On the lid of a pool robot a finger latch swings on two 4 mm trunnions, which lie in slots open at the top. This part covers the slots, keeps the trunnions in and shows the maker's colour. Datum: the latch's pivot axis at the lid's middle, x rearward, y sideways, z up, in mm. The slots are 4.3 wide and run from y 31 to 35 on each side. The lid's dome, 29 high on an ellipse of 271 × 251, passes about 9 above the trunnions' axis; its middle is at x 86.5, where its base lies at z 11, and the base falls 11° toward the front. Between the slots the lid is open for the latch, about 66 wide; the latch ends at z 3 under this part, and ahead of it its top reaches back to x -3. Two cups in the lid, 6.8 wide with floors 2.3 thick at z 7, lie at x 15.5, y ±22 and take 2.9 screws from inside through 3.2 holes. The latch is sprung with about 5 N, and in the open lid the rear edge of its top leans on this part's front edge with about 8 N. Sun and chlorine; 20,000 a year.

This is a visible cover that also works as a keeper. ASA holds its colour in the sun, and moulding gives the curved plate and everything under it in one shot.

The plate is 2.5 mm thick measured upright, 2.2 to 2.3 mm square to its face, and follows the dome. It is up to 76 mm wide and about 26 mm long, enough to cover both slots. On each side a finger, 3 × 1.6 mm, reaches down into the slot and ends 0.15 mm above the trunnion, so the latch turns freely but can't climb out.

Two 6 mm bosses stand in the lid's cups with 0.4 mm of room all round; the screws in their 3.2 mm holes locate the plate to 0.15 mm and, put in from inside, leave its face unbroken. From a cup's floor to the badge's outer face there are about 13 mm, so 9.5 mm screws pass the 2.3 mm floor and end well below the face.

The part in build123d (millimetres):

```python
"""Badge, drawn in its place on the robot: the latch's pivot axis at the lid's middle is at x -129.5, y 0, z 234."""

import math
from functools import cache
from build123d import *
from build123d.topology import SkipClean

WALL = 2.5
DRAFT = 0.7
BODY_ROWS = [
    (84, 0, -199, 199, 203, 0, 3.9, 3.6),
    (152, 0, -194, 188, 197, 0, 4.6, 4.0),
    (179, 3.5, -192, 176, 165, 0, 3.6, 4.0),
    (220, 8.5, -191, 164, 146, -29, 2.2, 3.3),
]
CROWN_ROWS = [BODY_ROWS[-1], (243, 7.5, -190, 163, 139, -28, 2.2, 3.7), (257, 11, -181, 95, 128, -43, 2, 2)]
RIM = CROWN_ROWS[-1][:2]
DOME_X = -43
DOME_A = 135.5
DOME_B = 125.5
DOME_H = 29
LIP = 3.6
LATCH_PIVOT = (-129.5, 234)
BADGE = [(-132.2, 35.5), (-110, 39), (-106, 14)]
BADGE_SCREW = (-114, 22, 241)
SIDES = (-1, 1)
UP = (0, 0, 1)


def tan(angle):
    return math.tan(math.radians(angle))


def peg(at, way, r, length, draft=0.0):
    """A round feature from a point along a way; its radius falls by the draft."""
    plane = Plane(origin=at, z_dir=way)
    return Solid.make_cone(r, r - length * tan(draft), length, plane) if draft else Solid.make_cylinder(r, length, plane)


def rect(x0, x1, y0, y1):
    return [(x0, y0), (x1, y0), (x1, y1), (x0, y1)]


def both(half):
    """A closed outline from its half at +y."""
    return [*half, *[(p[0], -p[1], *p[2:]) for p in half[::-1] if p[1]]]


def pairs(spots):
    return [(p[0], side * p[1], *p[2:]) for p in spots for side in (SIDES if p[1] else (1,))]


def outline(points, r=0.0, grow=0.0, z=0.0):
    """A polygon moved outward by grow, with corners of radius r; a point may carry a radius of its own."""
    spots = [Vector(p[0], p[1], z) for p in points]
    hand = math.copysign(1, sum(a.X * b.Y - a.Y * b.X for a, b in zip(spots, spots[1:] + spots[:1])))
    corners = []
    for k, p in enumerate(spots):
        a, b = (p - spots[k - 1]).normalized(), (spots[(k + 1) % len(spots)] - p).normalized()
        p += Vector(a.Y + b.Y, -a.X - b.X) * (hand * grow / (1 + a.dot(b)))
        radius = points[k][2] if len(points[k]) > 2 else r
        if radius:
            radius = max(radius + grow * math.copysign(1, hand * a.cross(b).Z), 0.5)
        half = math.acos(a.dot(b)) / 2
        run = radius * math.tan(half)
        corners.append((p - a * run, p + (b - a).normalized() * radius * (1 / math.cos(half) - 1), p + b * run))
    edges = []
    for k, (start, middle, end) in enumerate(corners):
        if (end - start).length > 1e-6:
            edges.append(Edge.make_three_point_arc(start, middle, end))
        edges.append(Edge.make_line(end, corners[(k + 1) % len(corners)][0]))
    return Wire(edges)


def prism(points, z0, z1, draft=0.0, r=0.0, grow=0.0, on=Plane.XY):
    """An outline at z0 drawn to z1, leaning in by the draft."""
    foot = outline(points, r, grow, z0)
    if draft:
        return on.location * Solid.make_loft([foot, outline(points, r, grow - abs(z1 - z0) * tan(draft), z1)], ruled=True)
    return on.location * Solid.extrude(Face(foot), (0, 0, z1 - z0))


def level(plane, x):
    return plane[0] + x * tan(plane[1])


def one(shape):
    """The body that a chain of cuts leaves."""
    solids = [s for item in shape for s in item.solids()] if isinstance(shape, list) else shape.solids()
    return solids[0] if len(solids) == 1 else Compound(solids)


def cut(shape, *tools):
    with SkipClean():
        return one(shape.cut(*tools))


def clip(shape, *bounds):
    with SkipClean():
        for bound in bounds:
            shape = one(shape.intersect(bound))
    return shape


def sculpt(shapes, mode=Mode.ADD):
    """A feature of a lofted piece, whose spline edges are left unmerged."""
    with SkipClean():
        add(shapes, mode=mode, clean=False)


def pilot(at, way, screw, depth):
    """The cored hole for a thread-forming screw, from its mouth."""
    return peg(at, way, 0.4 * screw + 0.04, depth, 0.55)


def boss(at, way, screw, length, draft=-DRAFT):
    """A tube for a thread-forming screw, from its mouth."""
    return cut(peg(at, way, screw + 0.1, length, draft), pilot(at, way, screw, length))


@cache
def dome(lift=0.0):
    """All below the lid's dome."""
    reach, bow = 1.7, (1, -1, 1)
    poles = [[(x := DOME_X + (i - 1) * reach * DOME_A, (j - 1) * reach * DOME_B, level(RIM, x) - LIP + lift + DOME_H * (1 - reach**2 * (bow[i] + bow[j]))) for j in range(3)] for i in range(3)]
    return Solid.extrude(Face.make_bezier_surface(poles), (0, 0, -200))


@cache
def make_badge():
    with BuildPart() as badge:
        sculpt(clip(prism(both([(*p, r) for p, r in zip(BADGE, (1, 6, 40))]), 236, 265, 1), dome(WALL)))
        sculpt(dome(0.02), Mode.SUBTRACT)
        sculpt([clip(boss(at, UP, 2.9, 20), dome(1)) for at in pairs([BADGE_SCREW])])
        sculpt([clip(prism(rect(LATCH_PIVOT[0] - 1.5, LATCH_PIVOT[0] + 1.5, side * 33.8 - 0.8, side * 33.8 + 0.8), LATCH_PIVOT[1] + 2.15, 250, -0.6), dome(1)) for side in SIDES])
    return badge.part


result = make_badge()
```
